Two aluminium 1350 busbars, each 6 mm thick, overlap face to face with 1 mm between them where an 800 A conductor changes lanes, and a weld from bar to bar runs round the overlap. The gap has to be held at 1 mm and closed behind the weld's root, 800 times a year. Measured from the middle of the overlap and the bars' mid-height, the shared area is bounded by a top edge at z = 55, ends at x = ±43 and two 45 degree edges that meet at x = 0, z = 8; the bars' edges are rounded to 1.5 mm, and the weld carries the current, up to 35 kA for 1 s.

The weld does the electrical work, so this piece only has to set the gap and stop molten metal from running through it. A flat plate 1 mm thick is enough. It is aluminium 1350 like the bars, because the weld fuses into its edge.

Its outline follows the overlap, a broad triangle pointing down, but lies 1.5 mm inside it all round. That makes it 83 mm wide and about 43 high. The bars' edges are rounded to 1.5 mm, so the plate ends just where their flat faces end. A plate cut to the full outline would stand in the groove between the rounded edges, where the weld has to reach its root.

Laser cutting gives the outline from sheet without a tool. Tumbling then takes off the burrs, which would otherwise hold the bars more than 1 mm apart. The plate is epoxy coated together with the finished conductor.

CAD program (FreeCAD, mm):

```python
"""Spacer. Packs the two bars' tips apart and backs the root of their weld, which runs from bar to bar:
a 7 mm fillet along each mitre and a 2.5 mm flare weld along the top edge, 780 mm2 in all"""

import math

import FreeCAD as App
import Part
from FreeCAD import Vector

BAR_H = 120
EDGE_R = 1.5
EPOXY = 0.25
FILM = 0.25
INNER_GAP, INNER_LAP, RELIEF = 16, 86, 5  # twice the height at which the mitres meet, the overlap's width, and its top edge's drop below the bars' upper edge
WRAP = EPOXY + FILM

# every side is set in by EDGE_R; the mitres run at 45 degrees
tip = INNER_LAP / 2 - EDGE_R
gap = INNER_GAP / 2 + EDGE_R * math.sqrt(2)
top = BAR_H / 2 - RELIEF - EDGE_R

points = [(0, gap), (tip, tip + gap), (tip, top), (-tip, top), (-tip, tip + gap), (0, gap)]
profile = Part.makePolygon([Vector(x, -WRAP, z) for x, z in points])
spacer = Part.Face(profile).extrude(Vector(0, 2 * WRAP, 0))

result = spacer
Part.show(result)
```
